In a home battery's control unit, current passes from a fuse or shunt to a contactor that stands higher. One conductor is needed for each pole.

Datum: the fixing hole on top of the fuse's or shunt's tag; x towards the contactor, z up.
- Both joints use M5 screws from above, with 10 mm washers.
- Contactor terminal: x = 57 mm, z = 21.5 mm. Its case begins at x = 46 mm, and its top lies 1.5 mm below the terminal.
- An insulating barrier stands 10 mm beyond the terminal. The body of the fuse or shunt begins at least 10 mm behind the first hole.
- 25 A continuous, 50 A for 3 s.
- Earthed sheet lies 26.5 mm below the datum; keep at least 5.5 mm away.
- Dry housing, about 60 °C; 100,000 a year.

Two level joints at different heights call for a Z-shaped bar with two bends. Copper strip of 12 x 1.5 mm gives 18 mm²: 1.4 A/mm² at 25 A and 2.8 A/mm² at 50 A. The path of about 76 mm loses some 0.05 W.

The riser's far face is at x = 18 mm. That leaves room beside the first screw's washer and keeps the riser 28 mm from the contactor's case. The upper leg then runs level at z = 21.5 mm and passes 1.5 mm above the case.

Each end runs 8 mm past its hole's centre. This supports the whole 10 mm washer and still stops at least 2 mm short of the barrier and of the fuse or shunt. Holes are 5.5 mm and bends have a 2 mm inner radius. Nothing comes nearer to the earthed sheet than the tag itself.

The bar is stamped and bent across the strip, then tinned so that its joints stay sound.

The model, in OpenSCAD:

```openscad
// Contactor bar. From the main fuse or the shunt to its contactor.

$fn = 96;

CLEAR_5 = 5.5;  // clearance hole for M5, ISO 273
// copper bars, the radius of their bends and corners, and how far they run past a hole
BAR_W = 12;
BAR_T = 1.5;
BAR_R = 2;
BAR_END = 8;
INSULATOR_H = 25;
FUSE_PITCH = 64;
TAG_T = 1.5;
LINE_X = -137;
CONTACTOR_X = -5;
CONTACTOR_H = 48;
CONTACTOR_POLE = 11;

length = CONTACTOR_X - CONTACTOR_POLE - LINE_X - FUSE_PITCH;
step_at = 18;
rise = CONTACTOR_H - INSULATOR_H - TAG_T;

eps = 0.01;

function arc(centre, r, from, to) =
    let (steps = $fn / 4)
    [for (i = [0 : steps])
        let (a = from + (to - from) * i / steps)
        centre + r * [cos(a), sin(a)]];

// The section of the bar, bent with inner radius BAR_R. Its ends run past the outline by eps.
module folded() {
    low = [step_at - BAR_T - BAR_R, BAR_T + BAR_R];
    high = [step_at + BAR_R, rise - BAR_R];
    start = -BAR_END - eps;
    end = length + BAR_END + eps;
    polygon(concat(
        [[start, 0]],
        arc(low, BAR_R + BAR_T, -90, 0),
        arc(high, BAR_R, 180, 90),
        [[end, rise], [end, rise + BAR_T]],
        arc(high, BAR_R + BAR_T, 90, 180),
        arc(low, BAR_R, 0, -90),
        [[start, BAR_T]]
    ));
}

// The bar from above, with its round corners and its holes.
module plan() {
    difference() {
        translate([-BAR_END, -BAR_W / 2])
            offset(r = BAR_R) offset(delta = -BAR_R)
                square([length + 2 * BAR_END, BAR_W]);
        for (x = [0, length])
            translate([x, 0]) circle(d = CLEAR_5);
    }
}

intersection() {
    rotate([90, 0, 0])
        linear_extrude(height = BAR_W + 2 * eps, center = true) folded();
    translate([0, 0, -eps])
        linear_extrude(height = rise + BAR_T + 2 * eps) plan();
}
```
